A quadcopter's speed controller board hangs 4.4 mm above an aluminium floor plate and gives off 19 W in a loaded hover, which must reach that plate. From the board's centre, its transistors lie in two rows along y, 11 to 23 mm to each side; solder joints begin at 24 mm. Soft gap pads, 2 mm thick, go between board and sink. Four screws on a 30.5 mm square carry nuts and grommets up to 6 mm across. A load strap, 20 x 1 mm, crosses the floor along x through the centre and mustn't touch the board, which has a diode underneath at its centre. Floor vents start 12 mm from the centre along y, near the middle. 300 a year.

Aluminium 6061 of 2.5 mm leaves 1.9 mm under the board, so the 2 mm pads are lightly squeezed, and the transistors sink into them. Two wings, 13.1 mm wide and 54 mm long, lie under the transistor rows and end at 23.6 mm, short of the solder joints. Holes of 6.2 mm fit round the nuts and grommets and locate the piece.

The strap has to cross the same floor. A way 21 mm wide and 1.3 mm deep is milled across the underside, which leaves 1.2 mm of metal above it. The price is contact with the floor over that width, so heat there flows sideways first. A 24 mm bridge joins the wings and keeps the strap off the board. It ends where the vents begin, and a 9 mm window in it makes room for the diode.

The outline is laser-cut, the strap's way milled, and the part tumbled and anodised. It is bonded to the floor with heat-conducting epoxy.

The part in FreeCAD (millimetres):

```python
"""Heat sink. Two wings lead the speed controller's heat into the bottom plate. The bridge between them keeps the strap off the board"""

import FreeCAD as App
import Part
from FreeCAD import Vector

STACK_PITCH = 30.5
ESC_SIZE = (57, 56)
GROMMET_D = 6
SINK_X = (10.5, 23.6)
SINK_LENGTH = 54
SINK_T = 2.5
STRAP_WAY = (21, 1.3)                                                   # the payload strap passes under the heat sink
SINK_BRIDGE, SINK_WINDOW = 24, 9                                        # between the floor vents, and open under the surge diode
UP = Vector(0, 0, 1)


def rounded_rectangle(x, length, width, radius):
    """Wire of a rectangle with round corners, centred on (x, 0)."""
    dx, dy = length / 2 - radius, width / 2 - radius
    corners = ((dx, dy), (-dx, dy), (-dx, -dy), (dx, -dy))
    arcs = [Part.makeCircle(radius, Vector(x + cx, cy, 0), UP, 90 * i, 90 * (i + 1))
            for i, (cx, cy) in enumerate(corners)]
    edges = []
    for arc, following in zip(arcs, arcs[1:] + arcs[:1]):
        edges += [arc, Part.makeLine(arc.Vertexes[-1].Point, following.Vertexes[0].Point)]
    return Part.Wire(edges)


def sink_outline():
    """Of the heat sink's wing on the +x side, and of its pad; the stack's nuts locate it."""
    x0, x1 = SINK_X
    wires = [rounded_rectangle((x0 + x1) / 2, x1 - x0, SINK_LENGTH, 1.5)]
    for y in (-STACK_PITCH / 2, STACK_PITCH / 2):
        wires.append(Part.Wire(Part.makeCircle(GROMMET_D / 2 + 0.1, Vector(STACK_PITCH / 2, y, 0))))
    return Part.makeFace(wires, "Part::FaceMakerBullseye")


wing, between = sink_outline().extrude(UP * SINK_T), 2 * SINK_X[0]
bridge = Part.makeBox(between, SINK_BRIDGE, SINK_T, Vector(-between / 2, -SINK_BRIDGE / 2, 0))
window = Part.Face(rounded_rectangle(0, between, SINK_WINDOW, 1.5)).extrude(UP * SINK_T)
strap = Part.makeBox(ESC_SIZE[0], *STRAP_WAY, Vector(-ESC_SIZE[0] / 2, -STRAP_WAY[0] / 2, 0))

part = bridge.cut(window).multiFuse([wing, wing.rotated(Vector(0, 0, 0), UP, 180)]).removeSplitter()
result = part.cut(strap).removeSplitter()
Part.show(result)
```
